Each leg of a rover swings on a servo lying between two body plates 36 mm apart. A pair of identical cradles, one from above and one from below, must hold it without slack. We need 36 a year.

Datum: the swing axis and the servo's mid-plane, x toward the tail. The case runs from x = −10.1 to 35.1, is 24.7 wide with 2 mm corners, and has flat ledges at ±16. A ridge 16 wide rises from each ledge to 17.5. M2 threads in the ledges lie at y = ±10.25, at x = 29 on the upper face and 32.75 on the lower. M3 bolts pass through both plates at x = 26, y = ±16.

The hip turns round the nose, so stay behind x = 16. Swing torque peaks at 2.9 N·m, both ways.

Slack here would show at the foot, so the bolts must squeeze the servo, not the cradles against each other. Each cradle puts 2 mm between plate and ledge: 2 + 32 + 2 fills the 36 exactly. The cradles' own rims stop 0.6 apart and never meet.

The pocket has 0.2 play a side and a small lead-in. It wraps the tail from x = 17.5 to an end wall at 35.3, clear of the hip. A slot 16.4 wide lets the ridge through. Round ears of 7.5 carry the M3 bolts close to the case.

Both M2 patterns are in every cradle, so one piece serves above and below. I print it in PETG, half filled, standing on the face that meets the plate, so the pocket opens upward and needs no support.

The part in CadQuery (millimetres):

```python
"""Servo mount. One of two cradles that the plates' bolts draw onto the ledges of a swing servo; in the servo's frame."""

import cadquery as cq

M3_CLEAR = 3.4
M2_CLEAR = 2.4
LEAD_IN = 0.3
PLAY = 0.2                        # a side, round a bought case in a printed pocket
SERVO_NOSE = 10.1
SERVO_TAIL = 35.1
SERVO_W = 24.7
SERVO_R = 2
LEDGE_Z = 16
RIDGE_W = 16
SERVO_SCREW_Y = 10.25
HORN_SIDE_HOLES, IDLE_SIDE_HOLES = ([(x, y) for x in (8.3, last) for y in (-SERVO_SCREW_Y, SERVO_SCREW_Y)] for last in (29, 32.75))
BODY_GAP = 36
MOUNT_NOSE, MOUNT_BACK, MOUNT_W, MOUNT_GAP = 17.5, 38, 29, 0.6
MOUNT_BOLT_X, MOUNT_BOLT_Y, MOUNT_EAR_D = 26, 16, 7.5
MOUNT_BOLTS = [(MOUNT_BOLT_X, -MOUNT_BOLT_Y), (MOUNT_BOLT_X, MOUNT_BOLT_Y)]


def servo_outline(grow=0.0):
    return (
        cq.Sketch()
        .rect(SERVO_TAIL + SERVO_NOSE + 2 * grow, SERVO_W + 2 * grow)
        .vertices()
        .fillet(SERVO_R)
        .reset()
    )


low, high = MOUNT_GAP / 2, BODY_GAP / 2
servo_x = (SERVO_TAIL - SERVO_NOSE) / 2

ears = cq.Workplane("XY", origin=(0, 0, low)).pushPoints(MOUNT_BOLTS).circle(MOUNT_EAR_D / 2).extrude(high - low)
pocket = cq.Workplane("XY", origin=(servo_x, 0, 0)).placeSketch(servo_outline(PLAY)).extrude(LEDGE_Z)
lead_in = (
    cq.Workplane("XY", origin=(servo_x, 0, low))
    .placeSketch(servo_outline(PLAY + LEAD_IN), servo_outline(PLAY).moved(cq.Location(cq.Vector(0, 0, 1))))
    .loft()
)
ridge = cq.Workplane("XY", origin=(0, 0, LEDGE_Z)).box(
    SERVO_TAIL + PLAY, RIDGE_W + 2 * PLAY, high - LEDGE_Z, centered=(False, True, False)
)

mount = (
    cq.Workplane("XY", origin=(MOUNT_NOSE, 0, low))
    .box(MOUNT_BACK - MOUNT_NOSE, MOUNT_W, high - low, centered=(False, True, False))
    .edges("|Z")
    .fillet(1)
    .union(ears)
    .cut(pocket)
    .cut(lead_in)
    .cut(ridge)
    .faces(">Z")
    .workplane(origin=(0, 0, high))
    .tag("top")
    .pushPoints(MOUNT_BOLTS)
    .hole(M3_CLEAR)
    .workplaneFromTagged("top")
    .pushPoints(HORN_SIDE_HOLES[2:] + IDLE_SIDE_HOLES[2:])
    .hole(M2_CLEAR)
)

result = mount
```
